We're moulding a plastic side grip for a rubber extruder gun, and it needs a metal core that screws into the hot barrel. Zero is the barrel's spot face, outward positive.

The barrel is aluminium at up to 120 °C. Its M8 hole is 13 deep, with a hardened liner at the bottom that must not be touched. The spot face is 19 across. A sheet guard stands from 4.3 to 5.5, with an 18 mm hole for you to pass through. The plastic may begin beyond the guard; its hub is 17 across and ends at 27.

The operator pushes sideways on the grip with 150 N, 60 from the spot face, and the joint must not work loose as the plastic creeps. Turning the grip by hand tightens the stud. 1,200 a year.

Plastic under a screw's preload creeps and lets go, so a steel shoulder on the stud has to take it. A collar, 17 across and 6 long, bears on the spot face and reaches through the guard. The plastic begins only behind it.

The push makes 9 N m at the seat. In the 6.4 mm thread relief that would be 350 MPa if the collar gave no help, which calls for 42CrMo4 rather than mild steel. The M8 end is 12 long and stops 1 short of the liner.

The part that the plastic grips is 11 across and runs to 24, leaving 3 mm of plastic round it and over its end. It is knurled against turning, and a groove 3 wide and 9 across holds it against pulling out. The corner by the collar has a 0.4 radius. The stud is turned and knurled on the bar, threaded and blackened.

The part in CadQuery (millimetres):

```python
"""Handle stud. Along z from its seat on the barrel."""

import cadquery as cq

HANDLE_NECK_D = 17
HANDLE_THREAD_L, HANDLE_RELIEF, HANDLE_COLLAR_L = 12, (6.4, 2), 6  # M8; the stud's steel collar takes the preload
ANCHOR_D, ANCHOR_END, ANCHOR_GROOVE_D, ANCHOR_GROOVE_AT, ANCHOR_GROOVE_W = 11, 24, 9, 14, 3  # knurled

(relief, relief_l), anchor, groove = HANDLE_RELIEF, ANCHOR_D / 2, ANCHOR_GROOVE_D / 2
stud = (
    cq.Workplane("XZ")
    .moveTo(0, -HANDLE_THREAD_L)
    .lineTo(3, -HANDLE_THREAD_L)
    .lineTo(8 / 2, 1 - HANDLE_THREAD_L)
    .lineTo(8 / 2, -relief_l)
    .lineTo(relief / 2, -relief_l)
    .lineTo(relief / 2, 0)
    .lineTo(HANDLE_NECK_D / 2, 0)
    .lineTo(HANDLE_NECK_D / 2, HANDLE_COLLAR_L)
    .lineTo(anchor + 0.4, HANDLE_COLLAR_L)
    .tangentArcPoint((anchor, HANDLE_COLLAR_L + 0.4), relative=False)
    .lineTo(anchor, ANCHOR_GROOVE_AT)
    .lineTo(groove, ANCHOR_GROOVE_AT)
    .lineTo(groove, ANCHOR_GROOVE_AT + ANCHOR_GROOVE_W)
    .lineTo(anchor, ANCHOR_GROOVE_AT + ANCHOR_GROOVE_W)
    .lineTo(anchor, ANCHOR_END)
    .lineTo(0, ANCHOR_END)
    .close()
    .revolve(360, (0, 0, 0), (0, 1, 0))
)

result = stud
```
